Three supports carry five bare copper bars, 12 mm wide and 10 mm thick, across an enclosure. Millimetres; y from the middle bar, z from the wall.

- Phase bars at y 60, 0 and -60, front faces at z 66. N and PE at y ±111, front faces at z 46.
- Fixed to seats at z 14 by 4.8 mm tapping screws at y -48 and 97, reachable with the bars in.
- A cap clamps the bars from the front with 4.2 mm tapping screws at y ±30, ±76 and ±123. It also holds the inner edges of N and PE, from y ±93 outward and down to z 37.
- Short circuit: 275 N along y on a phase bar.
- A hand on a switch: 270 N away from the wall at y 60.
- A switch stands 9.3 mm from the centreline of one support.
- 690 V; -25 to +40 °C; 6,000 a year.

Bare bars at 690 V need an insulator that is also stiff, so the support is moulded in PA6-GF30 V0. The switch beside it limits the width, and 18 mm leaves 0.3 mm.

The phase bars lie in slots 12.4 mm wide at the mouth. A short circuit presses a bar on the slot's side, which the draft leaves 17.2 mm wide, with 275 / (17.2 x 9.6) = 1.7 MPa. The bar at y -60 has less to lean on toward the middle bar: there a screw's well opens into the slot through a gap 8 mm wide, and the pressure is 275 / (9.2 x 9.6) = 3.1 MPa, still low for this plastic. The front faces stop 0.4 mm short of the copper, so the cap bears on the bars and not on the support.

N and PE have a wall on their outer edge only. The inner side is left open for the cap, and the fixing screw at y 97 is reached there. The other screw sits in a well between two phase bars. When a switch is pulled, the screw at y 97 takes most of it: 270 x 108 / 145 = 201 N.

The body is cored from the back to walls of about 2.5 mm and roofs of 3 mm under the bars and 2.6 mm elsewhere. Bosses 9 mm across remain for the cap's screws, with pilot holes 13.6 mm deep.

The model, in CadQuery:

```python
"""Bar support. Y = 0 at the middle bar, Z = 0 at the back of the box."""

import cadquery as cq

DRAFT = 0.5
HEIGHT = 440
BOSS_INSET = 35
BOSS_PITCH = 25
BOSS_TOP = 14
FIELD_Y = -37
BAR_W = 12
BAR_T = 10
BAR_PITCH = 60
PHASE_FACE, OUTER_FACE, OUTER_BAR_Y = 66, 46, 111
PHASE_Y = (BAR_PITCH, 0, -BAR_PITCH)
BAR_EDGE_R, BAR_PLAY = 0.5, 0.2
SUPPORT_W, SUPPORT_HALF, SUPPORT_BACK, SUPPORT_STEP, SUPPORT_R = 18, 130, 18, 92.5, 2
SUPPORT_ARCH = [(-30, SUPPORT_BACK), (-22, 39.5), (70, 39.5), (84, SUPPORT_BACK)]
SUPPORT_NOTCHES = ((-98, -70, 26), (86, 108, 24))  # from, to, and top
END_RECESS_W, END_RECESS_DEPTH, END_RECESS_Z = 13, 1, 33
SUPPORT_WALL, SUPPORT_ROOF, CELL_R, CELL_FLOOR_R = 2.5, 3, 1.5, 0.8
SUPPORT_FEET = (-BOSS_INSET - 2 * BOSS_PITCH - FIELD_Y, BOSS_INSET + BOSS_PITCH - FIELD_Y)  # on two floor bosses
FOOT_D, FOOT_T, FOOT_WELL, FOOT_HOLE = 14, 3.5, 10.6, 5.2
PILOT_D = 3.4
PILOT_BOSS_D = 9
PILOT_DEPTH = 14
CAP_GAP = 0.4
CAP_HOLES = [(s * y, face) for y, face in ((30, PHASE_FACE), (76, PHASE_FACE), (123, OUTER_FACE)) for s in (-1, 1)]


def block(x0, x1, y0, y1, start, end, corner_r=0, r=0):
    """A block between two heights. It narrows toward the end by its draft, and r rounds the end's edges."""
    outline = cq.Sketch().rect(abs(x1 - x0), abs(y1 - y0))
    if corner_r:
        outline = outline.vertices().fillet(corner_r)
    prism = (
        cq.Workplane("XY", origin=((x0 + x1) / 2, (y0 + y1) / 2, start))
        .placeSketch(outline)
        .extrude(end - start, taper=DRAFT)
    )
    if r:
        prism = prism.faces(">Z" if end > start else "<Z").edges().fillet(r)
    return prism


def pin(d, y, start, end, draft=DRAFT):
    """A round pin between two heights. It narrows toward the end by its draft."""
    return cq.Workplane("XY", origin=(0, y, start)).circle(d / 2).extrude(end - start, taper=draft)


def across(points):
    """Extrudes a section in Y and Z to both sides along X."""
    return cq.Workplane("YZ").polyline(points).close().extrude(SUPPORT_W, both=True)


half, inner, slot = SUPPORT_W / 2, SUPPORT_W / 2 - SUPPORT_WALL, BAR_W / 2 + BAR_PLAY
phase_seat, outer_seat, cheek = PHASE_FACE - BAR_T, OUTER_FACE - BAR_T, slot + SUPPORT_WALL + 0.3
low_foot, high_foot = ((y - FOOT_D / 2 - 0.5, y + FOOT_D / 2 + 0.5) for y in SUPPORT_FEET)
cells = {
    PHASE_FACE: ((SUPPORT_WALL - SUPPORT_STEP, -BAR_PITCH - cheek), (low_foot[1], -cheek), (cheek, BAR_PITCH - cheek), (BAR_PITCH + cheek, high_foot[0])),
    phase_seat: ((-BAR_PITCH - slot, low_foot[0]), (-slot, slot), (BAR_PITCH - slot, BAR_PITCH + slot)),
    OUTER_FACE: [(s * (OUTER_BAR_Y + cheek), s * (SUPPORT_HALF - SUPPORT_ROOF)) for s in (-1, 1)],
    outer_seat: ((-OUTER_BAR_Y - slot, -SUPPORT_STEP), (high_foot[1], OUTER_BAR_Y + slot)),
}

support = block(-half, half, -SUPPORT_HALF, SUPPORT_HALF, SUPPORT_BACK, PHASE_FACE - CAP_GAP, SUPPORT_R)

# Seats of the bars; N and PE lie a step lower
for s in (-1, 1):
    support = support.cut(
        block(-SUPPORT_W, SUPPORT_W, s * SUPPORT_STEP, s * (OUTER_BAR_Y + slot + 0.2), PHASE_FACE, outer_seat, r=BAR_EDGE_R)
    )
    support = support.cut(
        block(-SUPPORT_W, SUPPORT_W, s * OUTER_BAR_Y, s * HEIGHT / 2, PHASE_FACE, OUTER_FACE - CAP_GAP)
    )
for y in PHASE_Y:
    support = support.cut(block(-SUPPORT_W, SUPPORT_W, y - slot, y + slot, PHASE_FACE, phase_seat, r=BAR_EDGE_R))

# Cells cored from the back, with bosses for the cap screws
for top, spans in cells.items():
    for y0, y1 in spans:
        support = support.cut(block(-inner, inner, y0, y1, SUPPORT_BACK, top - SUPPORT_ROOF, CELL_R, CELL_FLOOR_R))
for y, top in CAP_HOLES:
    support = support.union(pin(PILOT_BOSS_D, y, top - SUPPORT_ROOF / 2, top - PILOT_DEPTH))
    support = support.cut(pin(PILOT_D, y, top, top - PILOT_DEPTH))

# Arch and notches in the back, and a recess in each end
support = support.cut(across(SUPPORT_ARCH).edges("|X and >Z").fillet(6))
for y0, y1, top in SUPPORT_NOTCHES:
    support = support.cut(across([(y0, SUPPORT_BACK), (y0 + 1, top), (y1 - 3, top), (y1, SUPPORT_BACK)]))
for s in (-1, 1):
    support = support.cut(
        block(-END_RECESS_W / 2, END_RECESS_W / 2, s * (SUPPORT_HALF - END_RECESS_DEPTH), s * HEIGHT / 2, OUTER_FACE, END_RECESS_Z)
    )

# Feet; their screws lie deep under the bars
for y in SUPPORT_FEET:
    support = support.union(pin(FOOT_D, y, outer_seat - SUPPORT_ROOF, BOSS_TOP))
    support = support.cut(pin(FOOT_WELL, y, PHASE_FACE, BOSS_TOP + FOOT_T))
support = support.cut(block(-4, 4, -BAR_PITCH, SUPPORT_FEET[0], PHASE_FACE, phase_seat))
for y in SUPPORT_FEET:
    support = support.cut(pin(FOOT_HOLE, y, BOSS_TOP + FOOT_T, BOSS_TOP, 0))

result = support
```
